This folding arm carries one geared rotor of a light quadcopter. Origin on the rotor axis, x outward, z from the belly plane; angles are anticlockwise from above.

- Pivot: a 6.3 mm post at x −45, between faces at z 13.6 and 23.7, within 8.2 mm radius. It folds +130°.
- Open stop: a fixed face at −48° about the post, 4.5 to 8 mm out, above z 20.6. It takes 20 N applied at the rotor axis.
- A sprung nose of 0.5 mm radius at −140° clicks at both ends.
- From above come a 16.5 mm gear, a 10.4 mm motor holder at x −9.45, a cap with 3.4 mm legs at (−8.2, ±7.9) down to z 17.7, a wired loom with its plug, and a 1 mm cover that closes the beam from x −38.5 to −14.2, held by a 1.4 mm screw from below at x −27.
- Below: a lamp window with a 17 mm spigot and hooks at y ±9.9, catching at z 11.8.
- Blade guard, from z 19.1: a 4 × 2 mm tab at y 0, prongs at y ±7.4 to 9.8.
- Assemblers must tell it from the opposite hand. 200,000 a year.

The loom arrives with its plug on, so nothing can be threaded through. Pod, beam and hub are therefore one channel open at the top, which also comes straight out of a mould. It is ABS with 0.9 mm walls in the beam and 1.0 mm in the pod, thinning to 0.8 mm at the pod's rim.

The hub has a 6.45 mm bore, 0.15 mm over the post. Above z 20.4 its rim is open over 244°, so that the wires can stay where they are while the arm turns. One edge of that gap is the open stop. 20 N × 45 mm = 0.9 N·m puts about 150 N on it, so a web 2.8 mm thick backs the edge. The top edge of the sleeve beside it may still yield locally.

Two notches, 130° apart, take the sprung nose; the open one has the steeper flank, 65° against 35°, and holds harder. Shelves under the cap's legs take its screws from below. Windows in the pod receive the guard; they need a slide in the mould, from the outer end. A pip 0.4 mm high under the beam marks the hand.

The part in CadQuery (millimetres):

```python
"""Arm B."""

import math
import cadquery as cq

WALL, RIB_DRAFT, BOSS_DRAFT, NEST_DRAFT, SHORT_DRAFT = 1.0, 0.6, 0.75, 1.5, 3  # the last for holes through a wall, and for rims
ARM_WALL = 0.9
ARM_COVER = 1.0
INSIDE_R = 0.5  # where two walls meet
ARM_SCREW = 1.4  # thread-forming
CLEAR = {ARM_SCREW: 1.7}
HEAD = {ARM_SCREW: (2.7, 1.15)}  # across, high
PLAY = 0.2  # between mouldings that turn or slide
ARM_LENGTH = 45
FOLD = 130
KNUCKLE_R = 9.2
POST_D = 6.3
POST_PLAY = 0.15
END_PLAY = 0.1
HUB_R, SLEEVE_D, WIRE_GAP, WIRE_GAP_Z = 7.7, 8.5, (48, 292), 20.4  # the gap's first edge is the open stop
STOP_WEB = 2.8
DETENT_ANGLE = 140
DETENT_TIP = 6.65
DETENT_NOSE = 0.5
DETENT_PRELOAD = 0.4
DETENT_FLANKS = (65, 35)  # of the open and the folded notch, from the hub's rim
BEAM_LOW, BEAM_TOP, BEAM_HALF, BEAM_TAPER = 13.7, 23.5, 7, 2
COVER_SCREW_X = -27
COVER_ENDS = (-38.5, -14.2)
BEAM_FLOOR, COVER_Z = BEAM_LOW + ARM_WALL, BEAM_TOP - ARM_COVER
POD_R = 11.8
LOBE_R = 6.4
CUP_LOW = 4.8
CUP_WALL = 1.0
POD_TAPER = (BEAM_TOP - BEAM_LOW) * math.tan(math.radians(RIB_DRAFT))
LEG_AT, LEG_ANGLE, LEG_D, LEG_LOW, LEG_SHELF = (-8.2, 7.9), 123, 3.4, 17.7, 1.8
LEG_BACK, WIRE_NOTCH, LAMP_DUCT = 5.8, 5, 1.05  # the duct grips the two lamp leads side by side
LENS_LOW = 3.2
LENS_SPIGOT = 17
LENS_HOOK_Y = (8.75, 9.9)
LENS_HOOK_WIDTH = 2.4
LENS_CATCH_Z = 11.8
POD_VENT_AT, POD_VENT_D = (-12.2, 2.7), 1.9
PIP_D = 1.8
PIP_HEIGHT = 0.4
PIP_X = -20
MODULE = 0.3
PINION_TEETH = 9
GEAR_TEETH = 54
CENTRES = MODULE * (PINION_TEETH + GEAR_TEETH) / 2
CARRIER_D = 10.4
CARRIER_Z = (11.1, 18)
CARRIER_LIP = 3.2
PINION_Z = 8.4
DROP = 0.3  # what a shaft without its propeller, or a pinion, can sink until it rests
GUARD_LOW, GUARD_TAB, GEAR_WAY = 19.1, (4, 2), 17.9  # the tab: wide, high; the prongs' rests leave the gear its way in
PRONG_Y = (7.4, 9.8)
PRONG_HEIGHT = 3.2
PRONG_ROOT = 5.7
PRONG_CATCH = (-3, 9.5)
FAR = 60  # reach of cutters


def polar(r, angle, about=(0, 0)):
    return about[0] + r * math.cos(math.radians(angle)), about[1] + r * math.sin(math.radians(angle))


def narrowing(z0, z1, angle=RIB_DRAFT):
    """What a drafted wall moves in between z0 and z1."""
    return abs(z1 - z0) * math.tan(math.radians(angle))


def drafted(points, z0, z1, angle=RIB_DRAFT):
    """The polygon at z0, drawn to z1 and narrowing on the way."""
    return cq.Workplane("XY", origin=(0, 0, z0)).polyline(points).close().extrude(z1 - z0, taper=angle)


def post(d, z0, z1, at=(0, 0), angle=BOSS_DRAFT):
    """A boss or a cored hole, d across at z0."""
    (low, r_low), (high, r_high) = sorted([(z0, d / 2), (z1, d / 2 - narrowing(z0, z1, angle))])
    return cq.Workplane(obj=cq.Solid.makeCone(r_low, r_high, high - low, cq.Vector(*at, low)))


def opening(d, z0, z1, at=(0, 0)):
    """A hole through a wall, d across at z0, that widens toward the half that forms it."""
    return post(d, z0, z1, at, -SHORT_DRAFT)


def rounded(room):
    """A room with the corner round its floor filled."""
    return room.faces("<Z").edges().fillet(INSIDE_R)


def rib(x, y, z0, z1, angle=RIB_DRAFT):
    """A rib or a cored pocket that spans x and y at z0."""
    return drafted([(x[0], y[0]), (x[1], y[0]), (x[1], y[1]), (x[0], y[1])], z0, z1, angle)


def span(middle, length):
    return middle - length / 2, middle + length / 2


def both_sides(shape):
    return shape.union(shape.mirror("XZ"))


def at_hinge(shape, angle):
    return shape.rotate((0, 0, 0), (0, 0, 1), angle).translate((-ARM_LENGTH, 0, 0))


def beam_half(from_hinge):
    return BEAM_HALF - from_hinge * math.tan(math.radians(BEAM_TAPER))


def pod_outline(inset, z):
    """A drop: the gear's circle and the motor's."""
    a = 180 - math.degrees(math.acos((POD_R - LOBE_R) / CENTRES))
    gear = [polar(POD_R - inset, k) for k in (-a, 0, a)]
    motor = [polar(LOBE_R - inset, k, (-CENTRES, 0)) for k in (a, 180, -a)]
    return (
        cq.Workplane("XY", origin=(0, 0, z))
        .moveTo(*gear[0])
        .threePointArc(gear[1], gear[2])
        .lineTo(*motor[0])
        .threePointArc(motor[1], motor[2])
        .close()
        .val()
    )


def pod(inset, z0, z1):
    wires = [pod_outline(inset, z0), pod_outline(inset + narrowing(z0, z1), z1)]
    return cq.Workplane(obj=cq.Solid.makeLoft(wires, True))


def beam_block(z0, z1, inset=0, end=-CENTRES + 1):
    near, far = beam_half(0) - inset, beam_half(ARM_LENGTH + end) - inset
    bar = drafted([(-ARM_LENGTH, -near), (end, -far), (end, far), (-ARM_LENGTH, near)], z0, z1)
    return bar.union(post(2 * (HUB_R - inset), z0, z1, (-ARM_LENGTH, 0), RIB_DRAFT))


def cup_room():
    top = BEAM_TOP + 1
    return pod(CUP_WALL - narrowing(BEAM_LOW, top), top, CUP_LOW + ARM_WALL)


def wire_gap():
    """The hub is open above its detent band, so that the wires stay put while it turns."""
    reach = KNUCKLE_R + 0.4
    side = rib((-reach, reach), (0, reach), BEAM_TOP + 0.1, WIRE_GAP_Z)
    return at_hinge(side, WIRE_GAP[0]).union(at_hinge(side, WIRE_GAP[1] - 180))


DETENTS = (DETENT_ANGLE, DETENT_ANGLE + FOLD)


def detent_notches(z):
    """At either stop the nose stands on the flank that it must climb, lifted by its preload, and presses the arm home."""
    notches, root, out = [], DETENT_TIP + 0.1, HUB_R + 0.6
    for angle, flank, side in zip(DETENTS, DETENT_FLANKS, (1, -1)):
        x, y = polar(DETENT_NOSE, 180 - flank, (DETENT_TIP + DETENT_NOSE + DETENT_PRELOAD, 0))
        low, high = ((r, y + (r - x) / math.tan(math.radians(flank))) for r in (root, out))
        back = low[1] - 0.5
        points = [(u, side * v) for u, v in (low, high, (out, back - out + root), (root, back))]
        notches.append(at_hinge(drafted(points, WIRE_GAP_Z + 0.1, z), angle))
    return notches[0].union(notches[1])


def wire_notch():
    return rib((-CENTRES - LOBE_R - 0.5, -CENTRES), span(0, WIRE_NOTCH), BEAM_TOP + 0.1, BEAM_FLOOR)


def leg_slots(width, z0, z1):
    """Scallops on the line of the cap's screws, open to the side."""
    end_width = width - 2 * narrowing(z0, z1)
    plane = cq.Plane(origin=(*polar(2, LEG_ANGLE, LEG_AT), z0), xDir=(*polar(1, LEG_ANGLE), 0), normal=(0, 0, 1))
    slot = (
        cq.Workplane(plane)
        .slot2D(4 + width, width)
        .workplane(offset=z1 - z0)
        .slot2D(4 + end_width, end_width)
        .loft(ruled=True)
    )
    return both_sides(slot)


def screw_scallops():
    """Room for the cap screws' heads and a driver."""
    return leg_slots(HEAD[ARM_SCREW][0] + 0.6, CUP_LOW - 0.1, LEG_LOW - LEG_SHELF)


def guard_sockets():
    """Windows for the guard's tab and prongs; the prongs' windows open out into a lead-in."""
    low, inner, outer, (x, y) = GUARD_LOW - PLAY / 2, PRONG_Y[0] - PLAY, PRONG_Y[1] + PLAY, PRONG_CATCH
    plan = [
        (x - 0.3, inner), (FAR, inner), (FAR, outer + 0.8), (PRONG_ROOT, outer + 0.8),
        (PRONG_ROOT - 1, outer), (0, outer), (0, y + 0.05), (x - 0.3, y + 0.05),
    ]
    tab = rib((POD_R - 2, FAR), span(0, GUARD_TAB[0] + PLAY), low, low + GUARD_TAB[1] + PLAY, 0)
    return both_sides(drafted(plan, low, low + PRONG_HEIGHT + PLAY, 0)).union(tab)


def make_arm_a():
    """Rear left and front right: it folds clockwise. Pod, beam and hub are all open above, so that the finished loom is laid in with its plug on."""
    hinge, motor, lobe_end = (-ARM_LENGTH, 0), (-CENTRES, 0), -CENTRES - LOBE_R
    cup = pod(0, BEAM_LOW, CUP_LOW).faces("<Z").edges().fillet(WALL)
    cup = cup.union(pod(0, BEAM_LOW, BEAM_TOP))

    room = rounded(cup_room())
    # Rests for the guard's prongs, ledges for the lens's hooks, and the wall that runs on behind the cap's legs
    ways = post(GEAR_WAY, BEAM_TOP + 1, CUP_LOW - 1).union(post(CARRIER_D + 0.5, BEAM_TOP + 1, CUP_LOW - 1, motor, RIB_DRAFT))
    rest = rib((PRONG_CATCH[0] - 0.15, -LENS_HOOK_WIDTH / 2 - PLAY), (PRONG_Y[0], POD_R), CUP_LOW, BEAM_TOP)
    ledge = rib((PRONG_CATCH[0] + 0.5, LENS_HOOK_WIDTH / 2), (LENS_HOOK_Y[1] + 0.05, POD_R), CUP_LOW, LENS_CATCH_Z)
    leg_back = post(LEG_BACK, CUP_LOW, BEAM_TOP, LEG_AT, RIB_DRAFT)
    room = room.cut(both_sides(rest.cut(ways))).cut(both_sides(ledge)).cut(both_sides(leg_back.cut(ways)))
    # Two ribs duct the lamp's leads under the pinion and up the wall; they also keep the pinion on and the carrier up
    for end, top in ((-LENS_SPIGOT / 2 - PLAY, PINION_Z - DROP), (-CENTRES - CARRIER_LIP + 0.4, CARRIER_Z[0] - END_PLAY)):
        room = room.cut(both_sides(rib((lobe_end, end), (LAMP_DUCT / 2 - 0.02, LAMP_DUCT / 2 + WALL), CUP_LOW, top)))

    channel = rounded(beam_block(BEAM_TOP + 0.1, BEAM_FLOOR, ARM_WALL + POD_TAPER, COVER_ENDS[1]))
    # Webs of the hinge sleeve: the open stop, one along the beam, and one behind each detent notch
    webs = [
        (WIRE_GAP[0], (-STOP_WEB, 0.3), BEAM_TOP + 0.2),
        (0, span(0, WALL), LEG_LOW),
        *((angle, span(0, 2.2), WIRE_GAP_Z + 0.2) for angle in DETENTS),
    ]
    for angle, across, top in webs:
        channel = channel.cut(at_hinge(rib((0, KNUCKLE_R), across, BEAM_LOW, top), angle))

    bore = POST_D + POST_PLAY
    beam = (
        beam_block(BEAM_LOW, BEAM_TOP)
        .faces("<Z").edges().chamfer(0.3)
        .cut(channel)
        .cut(wire_gap())
        .cut(rib(COVER_ENDS, span(0, FAR), COVER_Z, BEAM_TOP + 1, 0))
        .union(post(SLEEVE_D + 0.1, BEAM_LOW + 0.3, BEAM_TOP, hinge))
        .cut(post(bore, BEAM_LOW, BEAM_TOP, hinge))
        .cut(post(bore + 2 * 0.3, BEAM_LOW, BEAM_LOW + 0.4, hinge, 45))
        .cut(detent_notches(BEAM_LOW - 0.1))
        .cut(opening(CLEAR[ARM_SCREW], BEAM_LOW, BEAM_FLOOR, (COVER_SCREW_X, 0)))
    )

    arm = (
        beam.union(cup)
        .union(both_sides(post(LEG_D + 0.05, LEG_LOW - LEG_SHELF, LEG_LOW, LEG_AT, -NEST_DRAFT)))
        .cut(room)
        .cut(wire_notch())
        .cut(leg_slots(LEG_D + 0.15, BEAM_TOP + 0.1, LEG_LOW))
        .cut(screw_scallops())
        .cut(both_sides(post(CLEAR[ARM_SCREW], LEG_LOW - LEG_SHELF, LEG_LOW, LEG_AT, -NEST_DRAFT)))
        .cut(opening(LENS_SPIGOT, CUP_LOW, CUP_LOW + ARM_WALL + 0.1))
    )
    # Sockets for the guard, ways for the lens's hooks and vents under the motor
    return (
        arm.cut(guard_sockets())
        .cut(rib(span(0, LENS_HOOK_WIDTH + PLAY), span(0, 2 * LENS_HOOK_Y[1] + 0.1), LENS_LOW, CUP_LOW + ARM_WALL, 0))
        .cut(both_sides(opening(POD_VENT_D - 0.1, CUP_LOW, CUP_LOW + ARM_WALL + INSIDE_R, POD_VENT_AT)))
    )


def make_arm_b():
    """Front left and rear right: it folds anticlockwise."""
    pip = post(PIP_D, BEAM_LOW + 0.2, BEAM_LOW - PIP_HEIGHT, (PIP_X, 0), 15)
    return make_arm_a().mirror("XZ").union(pip)


result = make_arm_b()
```
